Two upright vessels in our helium compressor have both ports on top, yet each must pass its gas at the bottom. In the charcoal vessel your part leads gas down under the bed. In the buffer it is the way out, and must take settled oil along.

Heights are from the vessel's inside floor.
- Port boss, mild steel, 16 mm off the vessel's axis: socket 12.8 mm bore, open at 221.2, seat at 229.2; 10.5 mm passage above.
- Screens with 13.1 mm holes for it: at 28.2 and 196.2 in the charcoal vessel, 184.7 and 196.2 in the buffer.

Flow in the buffer is at least 1.07 l/s of helium with some oil. Pressure is equal inside and out. The charcoal vessel is filled upside down, with granules up to the 39.7 level; none may fall into the part. We need 300 a year.

Gas has to travel between the top boss and the floor, so a straight tube does the whole job. It is 12.7 x 1 mm mild steel tube, sawn to 224 mm, and welds to the mild steel boss. With equal pressure on both sides, the 1 mm wall has no pressure to hold.

The tube has 0.1 mm of play in the socket and 0.4 mm in the screens, so it passes through them if it stands straight. The socket is only 8 mm deep and would let it lean by 0.1 / 8 × 193 = 2.4 mm at the lowest screen, where it has 0.2 mm of room to each side. A jig must therefore hold it in line with the boss while it is welded.

Its mouth stands 5.2 mm off the floor. The opening under the rim is π × 10.7 × 5.2 = 175 mm², against 90 mm² in the bore, so the gap does not throttle the gas. A higher mouth would leave more oil behind. In the buffer the gas rises at 1.07×10⁻³ / 90×10⁻⁶ = 12 m/s, which should drag oil up the wall; that is to be tested.

During upside-down filling the mouth stands 34.5 mm clear of the granules. It is open upward, though, and can catch some as they are poured, so plug it until the bed is level, and take the plug out before the vessel is closed.

CAD program (CadQuery, mm):

```python
"""Dip tube, upright; z = 0 lies 7.8 mm below the vessel's inside floor."""

import cadquery as cq

THICK = 3.04
GAS_D, GAS_WALL = 12.7, 1  # mild steel tube: outside diameter, wall
VESSEL_L = 180
END_H = 28
VESSEL_TOP = THICK + VESSEL_L + 2 * END_H
BOSS_DOWN = 10
BOSS_LAP = 8
DIP_FOOT = 13


def ring(od, inside, z0, z1):
    return cq.Workplane("XY", origin=(0, 0, z0)).circle(od / 2).circle(inside / 2).extrude(z1 - z0)


z0 = DIP_FOOT
z1 = VESSEL_TOP - BOSS_DOWN + BOSS_LAP

result = ring(GAS_D, GAS_D - 2 * GAS_WALL, z0, z1)
```
